Below a robot's elbow, two legs reach down from the joint. One part must tie them together and hold the forearm's tube.

Datum: tube axis; z = 0 at the tube's end, z pointing into the tube; x along the elbow's axis.

- Legs: 8 mm thick and 58 mm wide, at x = −48 to −40 and 27 to 35, ending at z = −10. M4 threads in their ends at y = ±21, 9 mm deep.
- Tube: 56 mm outside, 52 mm bore (drawn, allow 0.4 mm); four 4.5 mm holes at 45°, z = 7.
- A motor's 26 mm encoder stands on the axis and ends at z = 2. Its side socket, at about z = 10, takes a plug up to 12 mm wide; it faces +y in one arm and −y in the other.
- Elbow torque: 16 N m peak, through the leg at −x.
- One robot, two arms.

The legs end at z = −10, so the plate is 10 mm thick and fills the space to the tube. It measures 83 × 58 mm, flush with the legs' outer faces. Four M4 × 16 screws pass it and enter the legs by 6 mm. At peak torque, the two at −x take 16 / 0.042 = 380 N each.

A 51.6 mm spigot, 14 mm long, centres the tube and has four radial M4 threads. The encoder stands inside it, so it is bored to 40 mm, leaving a 5.8 mm wall. The bore runs 4 mm into the plate, which puts its floor 6 mm from the encoder.

The socket would face the spigot's wall. A 14 mm notch lets plug and lead out. It is cut through both sides, so one piece serves both arms.

Milled from an aluminium block in two set-ups on a five-axis mill, which also reaches the four radial threads, then tumbled.

CAD program (CadQuery, mm):

```python
"""Knuckle base."""

import cadquery as cq

CLEAR = {2: 2.4, 2.5: 2.9, 3: 3.4, 4: 4.5, 5: 5.5, 6: 6.6, 8: 9}
TUBE_PLAY = 0.4

SPIGOT_L = 14
POCKET_FLOOR = 4
FORE_D = 56
FORE_WALL = 2
TUBE_ANGLES = [45, 135, 225, 315]


def spigot(d, length):
    """Stands on z = 0 and goes into a tube of that bore, which four screws hold."""
    return cq.Workplane("XY").circle((d - TUBE_PLAY) / 2).extrude(length).faces(">Z").edges().chamfer(1)


LEG_T = 8
KNUCKLE = (-48, 35)
DRUM_D = 58
KNUCKLE_T = 10
KNUCKLE_SCREWS = (-21, 21)


def make_knuckle_base():
    """Upside down: the face toward the tube is z = 0, x runs along the elbow's axis."""
    d = FORE_D - 2 * FORE_WALL
    base = (
        cq.Workplane("XY")
        .center(sum(KNUCKLE) / 2, 0)
        .rect(KNUCKLE[1] - KNUCKLE[0], DRUM_D)
        .extrude(-KNUCKLE_T)
        .union(spigot(d, SPIGOT_L))
    )
    pocket = cq.Workplane("XY", origin=(0, 0, SPIGOT_L)).circle((d - 12) / 2).extrude(-(SPIGOT_L + POCKET_FLOOR))
    notch = cq.Workplane("XY").rect(PLUG_NOTCH, d).extrude(SPIGOT_L)
    feet = cq.Workplane("XY").pushPoints(KNUCKLE_FEET).circle(CLEAR[4] / 2).extrude(-KNUCKLE_T)
    base = base.cut(pocket).cut(notch).cut(feet)

    screw = cq.Workplane("YZ", origin=(d / 2, 0, SPIGOT_L / 2)).circle(4 / 2).extrude(-7)
    for angle in TUBE_ANGLES:
        base = base.cut(screw.rotate((0, 0, 0), (0, 0, 1), angle))
    return base


KNUCKLE_FEET = [(x, y) for x in (KNUCKLE[0] + LEG_T / 2, KNUCKLE[1] - LEG_T / 2) for y in KNUCKLE_SCREWS]
PLUG_NOTCH = 14  # in the spigot, for the twist motor's plug and lead

result = make_knuckle_base()
```
